On a 37 g indoor drone that often lands upside down, this cover holds the camera and the video aerial above the circuit board. Measured from the centre of four 2 mm posts, level with their tops, the posts stand 18 mm ahead, behind, left and right, with pilot holes 1 mm wide at the top; the 10 mm lens head, 4.2 mm long, has its face 15.7 mm ahead and 16.2 up, looking 33° upward, with a 9 mm square holder from 8.5 mm behind that face, then a 14 mm square board from 11.6 mm, whose plug, near the upper edge, reaches back to 18.5 mm; and the aerial's 4.8 mm sleeve starts 8 mm behind and 7.3 up, rising rearward at 38°. A pilot with a screwdriver must be able to lower the view by about 12°, the part must clear guard rims 0.5 mm above the post tops, 22.8 mm in radius about rotor axes 26.5 mm out both ways, and 2,000 are made a year.

A hinge would add pieces and slip in a crash, so the cover itself bends to change the view. That calls for TPU, and moulding leaves no layers to split where it flexes; slides form the lens bore and the undercuts.

A 1.1 mm arch runs from the face plate to the tail, narrowing from 13 to 5 mm, with a stepped ridge along its back. The tail has two holes 6.5 mm apart. Using the outer one pushes the arch forward and lowers the camera, by an estimated 12° that needs testing.

The collar's bore is 9.7 mm for the 10 mm lens head, with a small ring closing behind it, so the camera pushes in from behind. The aerial's socket is 0.24 mm tight on its sleeve. Two arms, a front tongue and the tail end in 1 mm feet with 1.4 mm holes for 1.2 mm screws. A notch in the collar and a flat on the aerial's socket make way for a driver to the front and rear ones, but the aerial and the lens still stand in it. The aerial's sleeve lies across the way to the rear screw, so the pilot pulls it out of its socket first. The lens's lower edge stands 0.3 mm past the front screw's axis, so a 2 mm driver gets down there only with the tail still loose and the camera tipped back by about 10°.

Where the arms cross the outer edge of the guard rims, they bow upward and clear it by 0.3 mm. On a straight slope to the feet they would clear it by less than 0.1 mm, which moulded TPU won't hold.

The model, in CadQuery:

```python
"""Canopy. The nose points to -y, and z = 0 lies 16.6 mm below the tops of the posts."""

import math
import cadquery as cq

DRAFT = 0.6
BOARD_PITCH = 25.5  # whoop board pattern 25.5 x 25.5
POST_AT = BOARD_PITCH / math.sqrt(2)
POST_TOP = 16.6
LENS_AT = (0, -15.7, 32.8)
CAMERA_TILT = 33
LENS_D = 10
LENS_L = 4.2
HOLDER_FACE = 8.5
BAND_T, FOOT_T, FACE_HALF, FACE_UP, FACE_DOWN = 1.1, 1, 6.5, 5.6, 7.5
COLLAR_D, COLLAR_NOSE_D, COLLAR_NOSE, COLLAR_BLEND = 12.8, 12, 0.6, 0.7
BORE_GRIP, RING_H = 0.15, 0.25
TAIL_END, TAIL_HALF, TAIL_PITCH, HEEL = 29, 2.3, 6.5, 17
SCREW_HEAD_D, SCREW_HOLE_D = 3.9, 1.4
SCREW_L = 6
DRIVER_WAY = 2.2  # a notch in the collar and a flat on the dipole's socket make way for a driver to the front and the tail screw, once the camera is tipped back and the dipole is out
ARCH = [(15.3, 18, 1.6, 2.2), (14.1, 21.2, 2, 3.4), (12, 25, 2, 3.3), (9.4, 28.6, 2, 3.1), (6.5, 31.8, 2, 3.1),
        (3.5, 34.1, 2, 3.1), (0.6, 35.3, 2, 3.1), (-2, 35.3, 1.7, 1.9), (-4.2, 34.3, 1.7, 1.9)]
RIDGE_END, RIDGE_SLOPE = (0.8, 38.3), 28  # from there (y, z) the ridge falls straight to the step
BAND_PLAN = [(18, 2.5), (14, 3.3), (9, 4.1), (4, 5.6), (0, 6.4), (-3.5, FACE_HALF)]  # y, half width
STEP_W, RIDGE_W = 3.2, 1.5
# Upper face of an arm: y, z, inner x, outer x; it bows upward to clear the guard rim's edge by 0.3 mm
ARM = [(-13.2, 20.4, 4, 7.3), (-12.7, 19, 5.3, 8.8), (-11.2, 18.55, 6.7, 10.6), (-9.2, 18.5, 8.4, 12.5), (-7, 18.4, 10.2, 14.4),
       (-4.7, 18.05, 12.1, 16.3), (-2.4, POST_TOP + FOOT_T, 14, 18.2)]
ARM_INNER, ARM_TIP, ARM_TIP_R = 3.4, (19.4, 1.6), 1.7
TONGUE, TONGUE_HALF = [(-13.5, 20), (-14.1, 17.9)], 2  # its back: y, z
DIPOLE_AT = (0, 8, 23.9)
DIPOLE_RISE = 38
DIPOLE_D = 4.8
MAST_D, MAST_TOP, MAST_GRIP = 6.8, 9.9, 0.12
CAMERA = cq.Location(cq.Vector(*LENS_AT), cq.Vector(1, 0, 0), 90 - CAMERA_TILT)
DIPOLE = cq.Location(cq.Vector(*DIPOLE_AT), cq.Vector(1, 0, 0), DIPOLE_RISE - 90)
POSTS = [(0, -POST_AT), (POST_AT, 0), (0, POST_AT), (-POST_AT, 0)]


def lean(height):
    """What a drafted wall gives way over that height."""
    return height * math.tan(math.radians(DRAFT))


def turned(*points):
    """A body of revolution about z through (r, z) points."""
    return cq.Workplane("XZ").polyline(points).close().revolve(360, (0, 0, 0), (0, 1, 0))


def on_camera(back, up):
    """(y, z) of the point that lies so far behind the lens's face and above its axis."""
    _, y, z = (CAMERA * cq.Location(cq.Vector(0, up, -back))).toTuple()[0]
    return y, z


FACE_DOWNWARD = cq.Vector(*on_camera(0, -1)) - cq.Vector(*on_camera(0, 0))


def beside(points, heights, first, last):
    """Points on the right hand of the smooth curve through the given ones, each at its height."""
    points = [cq.Vector(*p) for p in points]
    reach = [0.0]
    for a, b in zip(points, points[1:]):
        reach.append(reach[-1] + (b - a).Length)
    curve = cq.Edge.makeSpline(points, tangents=[first, last], parameters=reach, scale=False)
    ways = [curve.tangentAt(r, mode="parameter") for r in reach]
    return [p + cq.Vector(way.y, -way.x) * h for p, way, h in zip(points, ways, heights)]


def strip(under, over, first, last, tip=()):
    """Outline in the YZ plane between two smooth curves; the tip's points lie between their ends."""
    outline = cq.Workplane("YZ").spline(under, tangents=[first, last], scale=False)
    for y, z in [*tip, (over[-1].x, over[-1].y)]:
        outline = outline.lineTo(y, z)
    return outline.spline(over[-2::-1], tangents=[last * -1, first * -1], scale=False, includeCurrent=True).close()


def arch(low, high, width, start=0):
    """A strip of the arch between two heights over its underside, from that row on."""
    points = [(HEEL, POST_TOP), *[row[:2] for row in ARCH], on_camera(HOLDER_FACE, FACE_UP)]
    ends = [cq.Vector(-1, 0), FACE_DOWNWARD]
    first = (cq.Vector(*points[2]) - cq.Vector(*points[1])).normalized() if start else ends[0]
    under = beside(points, [low] * len(points), *ends)[start:]
    over = beside(points, high, *ends)[start:]
    return strip(under, over, first, FACE_DOWNWARD).extrude(width / 2, both=True)


def arm():
    """The left arm: it curls back from the face plate and ends in a flat foot."""
    rows = [(*on_camera(HOLDER_FACE, -FACE_DOWN), ARM_INNER, FACE_HALF), *ARM]
    inner = [row[:2] for row in rows]
    outer = beside(inner, [BAND_T] * 3 + [FOOT_T] * (len(rows) - 3), FACE_DOWNWARD, cq.Vector(1, 0))
    sections = [
        cq.Wire.makePolygon([cq.Vector(a, y, z), cq.Vector(b, y, z), cq.Vector(b, q.x, q.y), cq.Vector(a, q.x, q.y)], close=True)
        for (y, z, a, b), q in zip(rows, outer)
    ]
    y, _, x0, x1 = ARM[-1]
    across = cq.Vector(ARM_TIP[1], POST_AT - ARM_TIP[0]).normalized() * ARM_TIP_R
    tip = cq.Vector(*ARM_TIP)
    start, end = tip - across, tip + across
    foot = (
        cq.Workplane("XY", origin=(0, 0, POST_TOP))
        .moveTo(start.x, start.y)
        .lineTo(x0, y)
        .lineTo(x1, y)
        .lineTo(end.x, end.y)
        .threePointArc((tip.x - across.y, tip.y + across.x), (start.x, start.y))
        .close()
        .extrude(FOOT_T)
    )
    return cq.Workplane(obj=cq.Solid.makeLoft(sections)).union(foot)


def tongue():
    """The short front foot under the collar."""
    back = [on_camera(HOLDER_FACE, -FACE_DOWN), *TONGUE, (2 - POST_AT, POST_TOP)]
    ends = [FACE_DOWNWARD, cq.Vector(-1, 0)]
    front = beside(back, [BAND_T] * 3 + [FOOT_T], *ends)
    return (
        strip(back, front, *ends, tip=[(-POST_AT, POST_TOP), (-POST_AT, POST_TOP + FOOT_T)])
        .extrude(TONGUE_HALF, both=True)
        .union(cq.Workplane("XY", origin=(0, -POST_AT, POST_TOP)).circle(TONGUE_HALF + 0.2).extrude(FOOT_T))
    )


def face_plate():
    """Face plate, collar and their ribs, about the camera's axis."""
    front = BAND_T - HOLDER_FACE
    middle = (FACE_UP - FACE_DOWN) / 2
    plate = (
        cq.Workplane("XY", origin=(0, middle, -HOLDER_FACE))
        .rect(2 * FACE_HALF, FACE_UP + FACE_DOWN)
        .extrude(BAND_T)
        .cut(
            cq.Workplane("XY", origin=(0, -FACE_DOWN, -HOLDER_FACE))
            .rarray(ARM_INNER + TONGUE_HALF, 1, 2, 1)
            .circle((ARM_INNER - TONGUE_HALF) / 2)
            .extrude(BAND_T)
        )
    )
    # Blend at the collar's foot, as far as the plate reaches
    r = COLLAR_D / 2 + COLLAR_BLEND
    sag = COLLAR_BLEND * math.sqrt(0.5)
    blend = (
        cq.Workplane("XZ")
        .moveTo(0, front)
        .lineTo(r, front)
        .threePointArc((r - sag, front + COLLAR_BLEND - sag), (COLLAR_D / 2, front + COLLAR_BLEND))
        .lineTo(0, front + COLLAR_BLEND)
        .close()
        .revolve(360, (0, 0, 0), (0, 1, 0))
        .intersect(cq.Workplane("XY", origin=(0, middle, 0)).box(2 * FACE_HALF, FACE_UP + FACE_DOWN, 2 * HOLDER_FACE))
    )
    plate = plate.union(blend).union(
        turned((0, front - 0.6), (COLLAR_D / 2 + lean(HOLDER_FACE - 3.4), front - 0.6), (COLLAR_D / 2, -3.4), (COLLAR_NOSE_D / 2, -COLLAR_NOSE), (0, -COLLAR_NOSE))
    )
    rib = (
        cq.Workplane("XZ")
        .polyline([(5.5, front - 0.5), (8.9, front - 0.5), (8.9, front + 0.2), (5.5, front + 2.2)])
        .close()
        .extrude(0.5, both=True)
    )
    for turn in (-1, 1):
        plate = plate.union(rib.rotate((0, 0, 0), (0, 0, 1), 38 * turn - 90))
    return plate.union(
        cq.Workplane("YZ")
        .polyline([(5.5, front - 0.5), (8, front - 0.5), (8, front + 0.4), (5.5, front + 3.4)])
        .close()
        .extrude(RIDGE_W / 2 + 0.2, both=True)
    )


def make_canopy():
    band = arch(0, [FOOT_T] + [BAND_T] * (len(ARCH) + 1), 20)
    left = arm()
    ridge = arch(0.6, [0, *[row[3] for row in ARCH], 2.1], RIDGE_W, start=1).cut(
        cq.Workplane("XY")
        .box(STEP_W, 20, 5, centered=(True, True, False))
        .rotate((0, 0, 0), (1, 0, 0), RIDGE_SLOPE)
        .translate((0, *RIDGE_END))
    )
    plan = (
        cq.Workplane("XY")
        .spline([(x, y) for y, x in BAND_PLAN], tangents=[(0, -1), (0, -1)], scale=False)
        .lineTo(FACE_HALF, -10)
        .lineTo(0, -10)
        .lineTo(0, BAND_PLAN[0][0])
        .close()
        .extrude(50)
        .mirror("YZ", union=True)
    )
    canopy = band.intersect(plan)

    # Tail, with the two holes that set the camera's tilt
    canopy = canopy.union(
        cq.Workplane("XY", origin=(0, (POST_AT + TAIL_END - TAIL_HALF) / 2, POST_TOP))
        .slot2D(TAIL_END + TAIL_HALF - POST_AT, 2 * TAIL_HALF, 90)
        .extrude(FOOT_T)
        .union(cq.Workplane("XY", origin=(0, POST_AT, POST_TOP)).circle(TAIL_HALF + 0.4).extrude(FOOT_T))
    )
    canopy = canopy.union(arch(0.4, [0, *[row[2] for row in ARCH], 1.7], STEP_W, start=1)).union(ridge)
    canopy = canopy.union(face_plate().val().moved(CAMERA))

    # The bore grips the lens's head, and a ring closes behind it; lead-in at the back
    bore = LENS_D / 2 - BORE_GRIP
    canopy = canopy.cut(
        turned((0, -HOLDER_FACE - 0.3), (bore + 0.6, -HOLDER_FACE - 0.3), (bore, 0.4 - HOLDER_FACE), (bore, -LENS_L - 1.2), (bore - RING_H, -LENS_L - 0.4),
               (bore, -LENS_L), (bore, 0), (0, 0)).val().moved(CAMERA)
    )
    canopy = canopy.union(left).union(left.mirror("YZ")).union(tongue())

    # Socket of the dipole
    canopy = canopy.union(
        turned((0, 4.5), (MAST_D / 2, 4.5), (MAST_D / 2, MAST_TOP - 0.3), (MAST_D / 2 - 0.3, MAST_TOP), (0, MAST_TOP)).val().moved(DIPOLE)
    ).cut(
        turned((0, 0), (DIPOLE_D / 2 - MAST_GRIP, 0), (DIPOLE_D / 2 - MAST_GRIP, MAST_TOP - 0.3), (DIPOLE_D / 2 + 0.2, MAST_TOP), (0, MAST_TOP)).val().moved(DIPOLE)
    )
    canopy = canopy.cut(
        cq.Workplane("XY", origin=(0, POST_AT, POST_TOP + FOOT_T)).circle(SCREW_HEAD_D / 2 + 0.15).extrude(SCREW_L + 1.5)
    )

    # The driver's ways
    way_z = POST_TOP + FOOT_T + SCREW_L + 1
    canopy = canopy.cut(
        cq.Workplane("XY", origin=(0, -POST_AT, way_z))
        .moveTo(-DRIVER_WAY / 2, -DRIVER_WAY)
        .lineTo(DRIVER_WAY / 2, -DRIVER_WAY)
        .lineTo(DRIVER_WAY / 2, 0)
        .threePointArc((0, DRIVER_WAY / 2), (-DRIVER_WAY / 2, 0))
        .close()
        .extrude(MAST_D)
    ).cut(cq.Workplane("XY", origin=(0, POST_AT, way_z)).rect(MAST_D, DRIVER_WAY).extrude(MAST_D))

    return canopy.cut(
        cq.Workplane("XY", origin=(0, 0, POST_TOP))
        .pushPoints([*POSTS, (0, POST_AT + TAIL_PITCH)])
        .circle(SCREW_HOLE_D / 2)
        .extrude(FOOT_T)
    )


result = make_canopy()
```
